Each of the two knobs on a stirrer's sloping panel needs a base that stops spilled liquid from running in at the shaft. From the panel's face: a round recess, 35.4 mm across and 1 mm deep, takes the part; in its middle stands a nut, 10 mm across flats, up to 1 mm above the face. The knob is 30 mm across, its rim 6 mm above the face, and it can be pressed down by 0.5 mm while it turns; its hub, with a clamp ring 9.2 mm across, comes down to 3.5 mm when pressed. Expect wiping with water and ethanol, and 30,000 pieces a year.

A raised wall round the shaft makes liquid on the slope flow past. It rises to 4.7 mm above the panel, which leaves 1.3 mm under the knob's rim, and 0.8 mm when the knob is pressed. It can't rub, and the gap stays narrow.

Outside, the part flares from 29.6 mm at the top, just inside the knob's edge, to 35 mm at the foot, so water runs off and a cloth gets round it. Inside it is open, and the knob's hub has free room.

The floor is 1.3 mm thick and fills the recess from its 16 mm bore outward. That gives a broad ring for glue and clears the nut's corners by about 2 mm. The wall is 1.4 mm at the top.

ABS, injection-moulded, gives the finish and colour straight from the tool; the gate sits at the foot, below view.

The part in FreeCAD (millimetres):

```python
"""Knob collar. The flared base under a knob; it is stuck in its recess by a floor that clears the encoder's nut."""

import math

import FreeCAD as App
import Part
from FreeCAD import Vector

KNOB_D = 30
COLLAR_D = 35
COLLAR_H = 4.7
COLLAR_BORE = 16
COLLAR_SEAT = -1
COLLAR_FLOOR = 0.3

r, top, bore = COLLAR_D / 2, KNOB_D / 2 - 0.2, COLLAR_BORE / 2

points = [
    Vector(top + 0.2, 0, COLLAR_H - 1.4),
    Vector(top, 0, COLLAR_H),
    Vector(top - 1.4, 0, COLLAR_H),
    Vector(top - 1.6, 0, COLLAR_FLOOR),
    Vector(bore, 0, COLLAR_FLOOR),
    Vector(bore, 0, COLLAR_SEAT),
    Vector(r, 0, COLLAR_SEAT),
    Vector(r - 0.1, 0, 0.7),
]

# The flare is hollow: its arc bends in towards the axis
start, end = points[-1], points[0]
chord = end - start
sagitta = 3.5 - math.sqrt(3.5**2 - (chord.Length / 2) ** 2)
middle = (start + end) * 0.5 + Vector(-chord.z, 0, chord.x).normalize() * sagitta
flare = Part.Arc(start, middle, end).toShape()

section = Part.Face(Part.Wire(Part.makePolygon(points).Edges + [flare]))
collar = section.revolve(Vector(0, 0, 0), Vector(0, 0, 1), 360)

# Both edges of the rim, and the corner between its inner wall and the floor
rounded = [
    e for e in collar.Edges
    if isinstance(e.Curve, Part.Circle)
    and any(abs(e.Curve.Radius - radius) < 0.01 for radius in (top, top - 1.4, top - 1.6))
]
collar = collar.makeFillet(0.5, rounded)

result = collar
Part.show(result)
```
